- Carries an encoder's circuit board and its LED behind a servo motor's brake housing.
- Datum: the housing's deck, z rearward; angles anticlockwise from 3 o'clock, seen from behind.
- Deck: round pilot, 38 mm across, 1.5 mm high; three M2.5 threads at radius 29.5, at 30°, 150° and 270°. M4 heads, 7 mm across and 4 high, at radius 32, at 60°, 180° and 300°.
- Board: front face at z 14.5, held at the same three places.
- Glass disc: 50 mm across, z 10.25 to 11.25, up to 5000 rpm.
- LED: 3 mm, with a 3.8 mm rim whose rear face is at z 4.9; radius 22.5, at 0°. Its wires leave outward beneath it.
- A feeler gauge enters near 0°, a set screw's key at 315°, z 5.7.
- Loose 1 mm cores hang near 90° and must not touch the disc.
- Room 71 mm across; 100 °C. 20,000 a year.

The board's distance from the deck sets the optics, at 100 °C, so the holder is moulded in glass-filled PPS, which stays stiff and true there.

A 2 mm base ring fits the deck's pilot with 0.1 mm all round. Three pillars, 14.5 mm high and tapering from 6 to 5.5 mm across, carry the board; one long screw through each clamps board and holder together.

The LED sits in an arch, its rim against the roof at z 4.9. The 5.5 mm wide tunnel below gives its wires a way out.

A wall 1.6 mm thick at its foot runs from the pillar at 30° round to the one at 270° and ends 0.2 mm under the board, so no core can reach the disc. It passes the disc with about 0.9 mm and the M4 heads with 1.1 mm. The remaining 120° stay open for the gauge and the key.

The model, in build123d:

```python
"""Encoder holder."""

import math
from build123d import *

M25_CLEAR = 2.8
DECK_AT = 157.5
DECK_PILOT_D = 38
HOLDER_OD, HOLDER_T, PILLAR_R, PILLAR_D, PILLAR_ANGLE = 55, 2, 29.5, 6, 30
GUARD_T, GUARD_ARC = 1.6, 240  # a wall from the first pillar to the last keeps the cores off the disc
TRACK_R, LED_AT, ARCH_W, ARCH_T = 22.5, 161.4, 5.5, 1.5
BOARD_AT = 172
BOTTOM = (Align.CENTER, Align.CENTER, Align.MIN)


def polar(radius, angle):
    return radius * math.cos(math.radians(angle)), radius * math.sin(math.radians(angle))


def around(radius, count, first=0):
    return [polar(radius, first + 360 * k / count) for k in range(count)]


PILLARS = around(PILLAR_R, 3, PILLAR_ANGLE)


def outline(points, plane=Plane.XY):
    """A closed figure; a third number rounds that corner."""
    with BuildSketch(plane) as figure:
        with BuildLine():
            Polyline([p[:2] for p in points], close=True)
        make_face()
        for x, y, radius in (p for p in points if len(p) == 3):
            fillet(figure.vertices().sort_by_distance((x, y, 0))[0], radius)
    return figure.sketch


def section(points):
    """Half of a round piece, as (radius, z)."""
    return outline(points, Plane.XZ)


PILLAR_H, ARCH_H = BOARD_AT - DECK_AT, LED_AT + 1 - DECK_AT
LED_D, PILLAR_FOOT = 3, PILLAR_D + 1


def arch_room():
    with BuildPart() as room:
        with BuildSketch():
            with Locations((TRACK_R, 0)):
                Rectangle(14, ARCH_W)
        extrude(amount=ARCH_H, taper=1)
    return room.part


with BuildPart() as holder:
    with BuildSketch():
        Circle(HOLDER_OD / 2)
        with Locations(*PILLARS):
            Circle(PILLAR_FOOT / 2)
    extrude(amount=HOLDER_T, taper=1)
    foot, top = HOLDER_OD / 2 - 0.1, PILLAR_H - 0.2  # open toward the read head, for the gauge and the set screw's key
    guard = section([(foot - GUARD_T, 0), (foot, 0), (foot - 0.2, top), (foot - GUARD_T + 0.2, top)])
    revolve(Rot(0, 0, PILLAR_ANGLE) * guard, Axis.Z, GUARD_ARC)
    with Locations(*PILLARS):
        Cone(PILLAR_D / 2, PILLAR_D / 2 - 0.25, PILLAR_H, align=BOTTOM)
        Cone(M25_CLEAR / 2 + 0.25, M25_CLEAR / 2, PILLAR_H, align=BOTTOM, mode=Mode.SUBTRACT)
    with BuildSketch():  # an arch that carries the LED over its leads
        with Locations((TRACK_R + 0.6, 0)):
            Rectangle(7.6, ARCH_W + 2 * ARCH_T)
    extrude(amount=ARCH_H + ARCH_T, taper=1)
    add(arch_room(), mode=Mode.SUBTRACT)
    Cylinder(DECK_PILOT_D / 2 + 0.1, HOLDER_T, align=BOTTOM, mode=Mode.SUBTRACT)
    with Locations((TRACK_R, 0)):
        Hole(LED_D / 2 + 0.03)

result = holder.part
```
